- Closes a mecanum wheel from the inboard side and holds the inner ends of its nine roller pins.
- Datum: the wheel's middle, z inboard along the axle.
- Outer half: ends at z = 6 in a drum with a 39.6 mm bore, 44.6 mm outside.
- In that bore, five bosses for 2.2 mm tapping screws on a 29.6 mm circle, 72 degrees apart. Ribs 1.4 mm wide run from them to the drum, stopping 0.8 mm short of the joint; the one at 0 degrees is 2.8 mm wide. Draft narrows each by 0.15 mm toward the joint.
- An 18 mm hub boss passes through the middle, to z = 11.
- Pins: 2.5 x 45 mm, centred on a 64 mm circle at z = 0, 45 degrees to the axle, as a right-handed thread. Roller ends need a face 19.1 mm along the pin from its middle.
- Load: up to 33 N across a pin's end, when the floor contact nears that end of the roller, and up to 21 N along the pin, at the motor's peak torque.
- Yearly need: 4,000.

If this half sits slightly turned, the pins bind, so location comes first. A spigot 2.5 mm long fits the drum's bore with 0.1 mm of play all round and centres the plate. It is notched for the five ribs. Four notches are 2 mm wide and loose; the fifth, at 2.9 mm, takes the wide rib. With the draft on both, about 0.27 mm of slack is left, which lets the seats stray 0.25 mm either way at the pins' ends. The spigot's play shifts the plate and lets it turn further: at worst 0.1 + 35.7 x (0.135 + 0.1) / 19.7 = 0.53 mm, beyond the seats' 0.3 mm lead-in. So the key only finds the place. The plate must be turned lightly until all nine seats drop over their pins, it lies flat on the joint and the rollers spin freely; only then are the screws tightened. The plate goes on in one position only.

ABS, injection moulded, gives the nine lugs and their seats in one shot. Every seat opens toward the wheel's middle, so it leaves the mould along the axle and drops over the standing pins in the same direction. Each is blind behind the pin, which is then captive.

A flat web 2.5 mm thick carries the five 2.5 mm screw holes and has an 18.4 mm hole for the hub boss. No drive torque enters here through the hub, so the plate needs no spokes or socket.

The model, in build123d:

```python
"""Wheel plate right."""

import functools
import math
from build123d import *

WHEEL_D = 80
ROLLERS, ROLLER_ANGLE = 9, 45
ROLLER_D = 16
TREAD_END_D = 11.9
ROLLER_CIRCLE_R = (WHEEL_D - ROLLER_D) / 2
CORE_L = 37
THRUST_H = 0.3
END_PLAY = 0.3
PIN_D, PIN_L, PIN_CHAMFER, PIN_PLAY, LEAD_IN = 2.5, 45, 0.25, 0.1, 0.3
LUG_FACE = CORE_L / 2 + THRUST_H + END_PLAY  # from the roller's middle, along its pin
PARTING_Z = 14  # the lugs' widest line
LUG_IN = 0.4  # the lugs stand in from their pins, and stay off the floor when the load tilts the wheels
LUG_R, LUG_ROOT_R, LUG_ROOT_CIRCLE, LUG_ROOT_ANGLE, LUG_BLEND = 4.2, 3.7, 26.9, 39, 1.2
RIM_R, RIM_Z, RIM_FACE_R, CONE_R = 30, 18, 26.3, 25
GROOVE = (22, 14.2)
DRUM_R, DRUM_BORE_R, JOINT_Z, DRUM_FLARE_Z, DRUM_FLARE_R = 22.3, 19.8, 6, 10.5, 26.5  # the halves meet JOINT_Z inboard of the middle
SPOKES = 5
WEB_T = 2.5
SOCKET_BOSS_D = 18
BODY_SCREW_R = 14.8
BODY_CLEAR_D = 2.5
TIE_W, KEY_W, SPIGOT_L, SPIGOT_T, SPIGOT_PLAY, PLATE_BORE_D = 1.4, 2.8, 2.5, 1.6, 0.1, SOCKET_BOSS_D + 0.4
DRAFT = 0.7
SLOPE = math.tan(math.radians(DRAFT))
UP = (Align.CENTER, Align.CENTER, Align.MIN)


def polar(r, angle):
    return r * math.cos(math.radians(angle)), r * math.sin(math.radians(angle))


def roller_plane(hand, k=0):
    """The middle of roller k: z runs inboard along its pin, x away from the wheel's axis."""
    tangential, axial = polar(1, ROLLER_ANGLE)
    return Plane(Rot(0, 0, k * 360 / ROLLERS) * Plane((ROLLER_CIRCLE_R, 0, 0), (1, 0, 0), (0, hand * tangential, axial)).location)


LUG_TIP = (ROLLER_CIRCLE_R - LUG_IN, PARTING_Z * math.tan(math.radians(ROLLER_ANGLE)))  # middle of a lug's ball


def lug(hand):
    """A finger that runs from the rim out to a ball round the pin."""
    tip = Vector(LUG_TIP[0], hand * LUG_TIP[1], PARTING_Z)
    root = Vector(*polar(LUG_ROOT_CIRCLE, hand * LUG_ROOT_ANGLE), PARTING_Z)
    length = (root - tip).length
    flank = math.degrees(math.acos((LUG_R - LUG_ROOT_R) / length))
    side = Plane(tip, root - tip, (root - tip).cross(Vector(0, 0, 1)))
    with BuildPart() as finger:
        with BuildSketch(side):
            with BuildLine():
                a, b = Vector(polar(LUG_R, -flank)), Vector(length, 0) + polar(LUG_ROOT_R, -flank)
                RadiusArc((-LUG_R, 0), a, -LUG_R)
                Line(a, b)
                RadiusArc(b, (length + LUG_ROOT_R, 0), -LUG_ROOT_R)
                Line((length + LUG_ROOT_R, 0), (-LUG_R, 0))
            make_face()
        revolve(axis=Axis(tip, root - tip))
        with BuildSketch(side):  # flat behind the ball, to keep the wall even
            Polygon((LUG_R, 0), (0, -2 * LUG_R), (2 * length, -2 * LUG_R), (2 * length, 0), align=None)
        extrude(amount=2 * LUG_R, both=True, mode=Mode.SUBTRACT)
    return finger.part


def roller_room(hand):
    """The room for a roller's end, open toward the wheel's middle so that it leaves the mould."""
    r, lean = TREAD_END_D / 2 + 0.5, 8
    with BuildPart() as room:
        for along, grow in ((LUG_FACE, 0), (LUG_FACE - 10, 2)):
            with BuildSketch(roller_plane(hand).offset(along)):
                with BuildLine():
                    x, y = polar(r + grow, lean)
                    flare = x + 2 * r * math.tan(math.radians(lean))
                    ThreePointArc((x, -hand * y), (0, -hand * (r + grow)), (-x, -hand * y))
                    Polyline((-x, -hand * y), (-flare, hand * (2 * r - y)), (flare, hand * (2 * r - y)), (x, -hand * y))
                make_face()
        loft(ruled=True)
    return room.part


def pin_seat(hand):
    """A blind seat for a pin's end, open only toward the wheel's middle: it leaves the mould, and the halves close straight over the pins.
    Its back wall stands square to the wheel's face, against the pin's chamfer, so a pin between two seats can neither slide nor swing out."""
    r, end = (PIN_D + PIN_PLAY) / 2, (PIN_L + PIN_PLAY) / 2
    with BuildPart() as seat:
        for along, grow in ((end, -PIN_CHAMFER), (end - PIN_CHAMFER, 0), (LUG_FACE + LEAD_IN, 0), (LUG_FACE - LEAD_IN, 2 * LEAD_IN)):
            reach = (end - along) * math.tan(math.radians(ROLLER_ANGLE + DRAFT)) - PIN_CHAMFER - min(grow, 0) + PIN_PLAY / 2
            with BuildSketch(roller_plane(hand).offset(along)):
                with Locations((0, hand * reach / 2)):
                    SlotCenterToCenter(reach, 2 * (r + grow), rotation=90)
        loft(ruled=True)
    return seat.part


def lobed_rim(hand, foot, inside):
    """Drum, flared rim, conical dish and nine lugs with their pin seats. The drum ends at z = foot; inside is the outline from the groove to there."""
    finger, room, seat = lug(hand), roller_room(hand), pin_seat(hand)
    with BuildPart() as rim:
        with BuildSketch(Plane.XZ):
            with BuildLine():
                flare = (DRUM_R + (DRUM_FLARE_Z + JOINT_Z) * SLOPE, DRUM_FLARE_Z)
                Line((DRUM_R + (foot + JOINT_Z) * SLOPE, foot), flare)
                RadiusArc(flare, (DRUM_FLARE_R, PARTING_Z), DRUM_FLARE_R - flare[0] + 0.5)
                Line((DRUM_FLARE_R, PARTING_Z), (RIM_R, PARTING_Z))
                RadiusArc((RIM_R, PARTING_Z), (RIM_FACE_R, RIM_Z), -5)
                Polyline((RIM_FACE_R, RIM_Z), (CONE_R, RIM_Z), GROOVE, *inside, (DRUM_R + (foot + JOINT_Z) * SLOPE, foot))
            make_face()
        revolve(axis=Axis.Z)
        with PolarLocations(0, ROLLERS):
            add(finger)
        fillet([e for e in rim.edges().filter_by(GeomType.BSPLINE) if (e @ 0.5).Z > PARTING_Z + 0.01], LUG_BLEND)
        with PolarLocations(0, ROLLERS):
            add(room, mode=Mode.SUBTRACT)
            add(seat, mode=Mode.SUBTRACT)
    return rim.part


@functools.cache
def wheel_plate(hand):
    spigot, web = DRUM_BORE_R - SPIGOT_PLAY, JOINT_Z + WEB_T
    end = JOINT_Z - SPIGOT_L
    rim = lobed_rim(hand, JOINT_Z, [(DRUM_BORE_R + 0.6, web + 1), (DRUM_BORE_R - 0.4, web), (PLATE_BORE_D / 2 + 0.1, web), (PLATE_BORE_D / 2, JOINT_Z),
                                    (spigot - SPIGOT_T, JOINT_Z), (spigot - SPIGOT_T + 0.05, end), (spigot - 0.5, end), (spigot - 0.03, end + 0.5), (spigot, JOINT_Z)])
    with BuildPart() as plate:
        add(rim)
        for k in range(SPOKES):  # gaps for the body's ribs
            with BuildSketch(Plane.XY.offset(JOINT_Z)):
                with Locations(Rot(0, 0, k * 360 / SPOKES) * Pos(spigot - SPIGOT_T / 2, 0)):
                    Rectangle(2 * SPIGOT_T, TIE_W + 0.6 if k else KEY_W + 0.1)
            extrude(amount=-SPIGOT_L, taper=-DRAFT, mode=Mode.SUBTRACT)
        with Locations((0, 0, JOINT_Z)), PolarLocations(BODY_SCREW_R, SPOKES):
            Cone(BODY_CLEAR_D / 2, BODY_CLEAR_D / 2 + WEB_T * SLOPE, WEB_T, align=UP, mode=Mode.SUBTRACT)
    return plate.part


result = wheel_plate(1)
```
